On our small rolling robot a shell hangs over the right wheel and rocks, so that it looks like a stepping leg. In mm: x outward from the robot's middle, y rearward, z from the floor.

It hangs on a fixed post at y 2.7, z 21.6. The post is 5.2 across at its root and 5.04 at x 19.25, then a 3.5 pin to x 20.75, with a screw in its end under a 5 mm head. The drive is a crank: a hub on the axle, 4.6 across, from x 14.1 to 18.0, then a round eccentric, 5.4 across, to x 20.6. Its centre circles at 1.3 radius round the axle at y 8, z 6.7, about five times a second. The wheel behind the shell is 13.4 across and reaches x 14.

The shell must never touch the floor and must not lift off the eccentric. Expect lint, and children who force the leg. 200,000 a year.

The eccentric must push the shell both ways, so it runs in a closed slot in the heel: 5.6 mm wide, 2.8 mm longer than that, with a floor at x 21. An open fork would let a child lift the leg off. At 14.9 mm below the hip, a throw of 1.3 mm rocks the shell about 5° each way.

The hip bearing is a 1.2 mm floor with a 3.75 mm bore, between x 19.4 and 20.6. Post and screw head leave it 0.15 mm on each side, so a tight screw can't clamp it. The head lies in a 5.6 mm recess.

The sole stands 1 mm above the floor at the heel and rises 8° toward the toe, which keeps both ends clear as the leg rocks.

Injection-moulded ABS with a 1.2 mm wall suits a visible shell. It is pulled sideways, along hip and axle, so bearing, slot and recess all open in that direction.

Three places are cored from the inboard side to keep near that wall. Uncored, the shell would be 2.1 mm thick at the raised panel, solid for about 4.5 mm from the slot's floor to the panel's face, and about 3 mm thick in the corner above and behind the hip recess. These would sink and show. The panel's core stops 1.2 mm inside the panel's edge, so that the wall isn't thinner at the step. The slot is cored only forward of y 6.6, so that the rest of its floor stays at x 21.

Straight behind the hip the shell still misses that wall. The bearing's ring and the back wall run together there, about 2.6 mm thick, and with barely 0.1 mm between them no core fits. A sink mark can show on the back. The lead engineer has to accept it, or let the post move about 1 mm forward of the brief's place.

The model, in CadQuery:

```python
"""Right fairing. It is drawn as the left one and then mirrored, so the brief's x runs along -X here; Y runs rearward and Z up from the floor."""

import math
import cadquery as cq

WALL = 1.2
RIB = 1
PLAY = 0.1
ON_PLASTIC = 0.25
DRAFT = 1  # degrees
LEAN = math.tan(math.radians(DRAFT))
HIP_Y = 2.7
HIP_Z = 21.6
HIP_RECESS_D, HIP_FLOOR = 5.6, 20.6
HIP_ROOT_D = 5.2
HIP_PIN_D = 3.5
HIP_BOSS_X = 16
SHIN_X = 18
SHIN = [(-19.4, 0, 0.04), (-17.4, 10, 0.1), (-14.7, 15.8, 0.2), (-10.3, 20.9, 0.38), (-3.5, 25.8, 0.52), (3, 27.8, 0.55), (11, 28.3, 0.55)]  # y, z and its fall outward
FLANK_Y = (-23, -7, 12)
FLANK = [(-1, 16.4, 22.8, 24.4), (15, 14.2, 21.9, 24.4), (31, 10.6, 19.2, 23.4)]  # height, and x at each of FLANK_Y
RIM = [(9.9, -24), (9.9, -18), (10.8, -15), (13.7, -11), (16.5, -5.5), (17.9, 1), (18.4, 12)]  # inner edge in plan
HEEL_Y, HEEL_Z, SOLE_RISE = 7.8, 1, 8
CALF = [(14.2, 12.6), (19, 9.6), (19, 27.6), (14.2, 23)]  # the back wall reaches in toward the torso
HEEL = [(14.6, -1), (19, -1), (19, 3.2), (14.6, 3)]  # and, under the crank, toward the wheel
PANEL = [(-5.9, 0), (12, 0), (12, 16.8), (-2.8, 16.8)]
PANEL_H, FAIRING_EDGE, RIM_EDGE = 0.9, 0.6, 0.3
YOKE_X, YOKE_FLOOR, YOKE_WALL = 18.5, 21, 1.1  # a closed slot in the heel for the crank's eccentric
AXLE_Y, AXLE_Z = 8, 6.7  # the eccentric circles round it
CRANK_X = 14.1
CRANK_THROW = 1.3
ECCENTRIC_D = 5.4


def across(x, y=0, z=0):
    """A workplane square to X; sketches on it are drawn in y and z."""
    return cq.Workplane("YZ", origin=(x, y, z))


def facing(y):
    """A workplane square to Y that looks forward; sketches on it are drawn in x and z."""
    return cq.Workplane("XZ", origin=(0, y, 0))


def taper(d, start, end):
    """A drafted round on the hip's axis: d across at x = start, wider toward end."""
    length = abs(end - start)
    return cq.Solid.makeCone(d / 2, d / 2 + 0.6 * LEAN * length, length, cq.Vector(start, HIP_Y, HIP_Z), cq.Vector(end - start, 0, 0))


def closed(curve, *corners):
    """A curve, closed by straight lines through the corners."""
    points = [curve.endPoint(), *corners, curve.startPoint()]
    return cq.Wire.assembleEdges([curve, *(cq.Edge.makeLine(p, q) for p, q in zip(points, points[1:]))])


def shin_outline(x, sunk):
    points = []
    for k, (y, z, fall) in enumerate(SHIN):
        a, b = SHIN[max(k - 1, 0)], SHIN[min(k + 1, len(SHIN) - 1)]
        inward = cq.Vector(0, b[1] - a[1], a[0] - b[0]).normalized()
        points.append(cq.Vector(x, y, z) + inward * (fall * (x - SHIN_X) + sunk * math.hypot(1, fall)))
    steps = [math.dist(a[:2], b[:2]) for a, b in zip(SHIN, SHIN[1:])]
    curve = cq.Edge.makeSpline(points, parameters=[sum(steps[:k]) for k in range(len(SHIN))])
    return closed(curve, cq.Vector(x, 14, -3), cq.Vector(x, points[0].y, -3))


def flank(sunk):
    wires = []
    for z, *xs in FLANK:
        points = [cq.Vector(x - sunk * slant, y, z) for x, y, slant in zip(xs, FLANK_Y, (1.15, 1.04, 1))]
        curve = cq.Edge.makeSpline(points, parameters=list(FLANK_Y))
        wires.append(closed(curve, cq.Vector(0, FLANK_Y[-1], z), cq.Vector(0, FLANK_Y[0], z)))
    return cq.Solid.makeLoft(wires)


def before_heel(y):
    """All that lies forward of the heel's drafted plane through y."""
    plane = cq.Plane((SHIN_X, y, 0), (0, 0, 1), (-LEAN, -1, 0))
    return cq.Workplane(plane).rect(200, 200).extrude(100)


def fairing_body(sunk=0.0):
    """The left fairing's skin, or a smaller body that far inside it, before its rim and sole are trimmed."""
    shin = cq.Solid.makeLoft([shin_outline(8, sunk), shin_outline(26, sunk)], True)
    return cq.Workplane(obj=shin).intersect(flank(sunk)).intersect(before_heel(HEEL_Y - sunk))


def panel(sunk=0.0):
    """The panel raised over the wheel, or a smaller body that far inside it; both run out through the sole."""
    points = [(y + sunk, max(z - sunk, 0)) for y, z in PANEL]
    outline = cq.Sketch().polygon([*points, points[0]]).vertices().fillet(1.2)
    return (
        across(SHIN_X)
        .placeSketch(outline)
        .extrude(9, taper=3 * DRAFT)
        .intersect(flank(sunk - PANEL_H))
        .intersect(before_heel(HEEL_Y - FAIRING_EDGE - 0.2 - sunk))
    )


def fairing_room(sunk):
    """All that lies so far inside the left fairing's skin, also under its raised panel."""
    return fairing_body(sunk).union(panel(sunk))


def inboard():
    """All that lies inboard of the left fairing's rim."""
    back_wall = facing(HEEL_Y - WALL - 0.3).polyline(CALF).close().polyline(HEEL).close().extrude(-60)
    return (
        cq.Workplane("XY", origin=(0, 0, -40))
        .spline(RIM)
        .lineTo(RIM[-1][0], 60)
        .lineTo(-40, 60)
        .lineTo(-40, -60)
        .lineTo(RIM[0][0], -60)
        .close()
        .extrude(110)
        .cut(back_wall)
    )


SOLE = cq.Plane((SHIN_X, HEEL_Y, HEEL_Z), (1, 0, -LEAN), (LEAN, math.tan(math.radians(SOLE_RISE)), 1))


def yoke(grow, start, end):
    """A round-ended slot about the axle, so much larger than the eccentric's way; it widens from x = start to end."""
    way = 2 * (CRANK_THROW + PLAY)
    d = ECCENTRIC_D + 2 * (PLAY + grow)
    wide = d + 2 * abs(end - start) * math.tan(math.radians(0.6 * DRAFT))
    return (
        across(start, AXLE_Y, AXLE_Z)
        .slot2D(way + d, d, 90)
        .workplane(offset=end - start)
        .slot2D(way + wide, wide, 90)
        .loft(ruled=True)
    )


def wall_rib(x, z, width, height, length):
    """A drafted rib along the back wall; it widens outward from x."""
    growth = 2 * length * math.tan(math.radians(0.6 * DRAFT))
    return (
        across(x, HEEL_Y - WALL - 0.5, z)
        .rect(width, height)
        .workplane(offset=length)
        .rect(width + growth, height + growth)
        .loft(ruled=True)
    )


def make_left_fairing():
    room = fairing_room(WALL)
    inside = (  # hip bearing, and the yoke's front
        cq.Workplane(obj=taper(HIP_RECESS_D + 2 * RIB, HIP_BOSS_X, 26))
        .union(wall_rib(HIP_BOSS_X, HIP_Z, 2.2, HIP_ROOT_D - 0.4, 8))  # ties the bearing to the back wall
        .union(yoke(YOKE_WALL, YOKE_X, 26))
        .union(wall_rib(HEEL[0][0] + 0.2, HEEL[-1][1] - 0.9, 2, 1.3, 10))  # rib of the heel
        .intersect(fairing_room(WALL / 2))
    )
    # deepens the yoke's slot, but only forward of the back wall
    core = yoke(-PLAY, 26, YOKE_FLOOR - PLAY).intersect(room)
    blister = (  # the yoke's back stands out of the heel
        yoke(YOKE_WALL, YOKE_FLOOR + WALL, YOKE_X)
        .faces(">X")
        .edges()
        .fillet(FAIRING_EDGE)
        .cut(facing(HEEL_Y - WALL / 2).rect(200, 200).extrude(100))
    )

    fairing = (
        fairing_body()
        .edges()
        .filter(lambda e: e.Center().x > SHIN_X and e.Center().z > 5)
        .sort(lambda e: e.Center().y)[0]
        .fillet(FAIRING_EDGE)
    )
    fairing = (
        fairing.faces(">Y")
        .edges()
        .filter(lambda e: e.geomType() != "LINE" and e.Center().x > RIM[0][0] and e.Center().z > 2)
        .fillet(FAIRING_EDGE - 0.1)
    )
    fairing = (
        fairing.union(panel())
        .cut(room)
        .cut(inboard())
        .intersect(cq.Workplane(SOLE).rect(200, 200).extrude(100))
    )
    fairing = (
        fairing.edges()
        .filter(lambda e: e.Center().x < SHIN_X)
        .sort(lambda e: e.Length())[-1]
        .fillet(RIM_EDGE)
    )
    hip_pin = across(HIP_FLOOR, HIP_Y, HIP_Z).circle((HIP_PIN_D + ON_PLASTIC) / 2).extrude(2 * WALL, both=True)
    return (
        fairing.union(inside)
        .union(blister)
        .cut(yoke(0, YOKE_FLOOR, CRANK_X))
        .cut(core)
        .cut(cq.Workplane(obj=taper(HIP_RECESS_D, HIP_FLOOR, 30)))
        .cut(cq.Workplane(obj=taper(HIP_ROOT_D + PLAY, HIP_FLOOR - WALL, HIP_BOSS_X - 1)))
        .cut(hip_pin)
    )


result = make_left_fairing().mirror("YZ")
```
